An exoskeleton's fabric corset, 3 mm thick, is screwed to an aluminium back plate. At the hips' peak torque its two belts pull with 260 N at each of their four ends, and the fabric must not tear out at the screws. Design what spreads that load, between the corset and its foam liner.

With heights from the hip axis and sideways sizes from the middle: the M4 screws sit 45 mm to each side, at heights 212 and 308, and have 7.6 mm heads. The corset runs from 150 to 322 and is flat for 80 mm to each side before it curves round the wearer. Behind it the plate has a window, 70 wide and 54 high, centred at 262, which the wearer should not feel.

It lies against the lower back for hours, and sweat reaches it. 60 a year.

Four belt ends at 260 N make about 1 kN, or 260 N per screw. Under a 7.6 mm head alone the fabric would take that at its hole's edge. A sheet under all four heads clamps the corset over a broad area instead.

I choose acetal, 2 mm thick: it bends a little with the back, springs flat again, and does not mind sweat, where steel would be heavier and harder to lie on.

It is 120 mm wide, well inside the flat part of the corset, so it never has to follow the curve. It reaches from height 155 to 317, 5 mm short of the corset's edges, and bridges the window. That leaves 9 mm from the upper screws' centres to the edge.

The outline is cut by laser, with four 4.5 mm holes, and corners of 12 mm radius that do not dig into the liner.

CAD program (FreeCAD, mm):

```python
"""Corset stay."""

import FreeCAD as App
import Part
from FreeCAD import Vector

CLEAR = {3: 3.4, 4: 4.5, 5: 5.5, 6: 6.6}
CORSET_LOW, CORSET_TOP = 150, 322
CORSET_SCREWS = [(y, z) for y in (-45, 45) for z in (212, 308)]


def rod(d, low, high, points=((0, 0),)):
    return [Part.makeCylinder(d / 2, high - low, Vector(x, y, low)) for x, y in points]


def rounded(w, h, r, low, high, centre=(0, 0)):
    box = Part.makeBox(w, h, high - low, Vector(centre[0] - w / 2, centre[1] - h / 2, low))
    upright = [e for e in box.Edges if e.BoundBox.ZLength > (high - low) / 2]
    return box.makeFillet(r, upright)


STAY_T = 2

stay = rounded(120, CORSET_TOP - CORSET_LOW - 10, 12, 0, STAY_T, (0, (CORSET_TOP + CORSET_LOW) / 2))
stay = stay.cut(rod(CLEAR[4], 0, STAY_T, CORSET_SCREWS))

result = stay
Part.show(result)
```
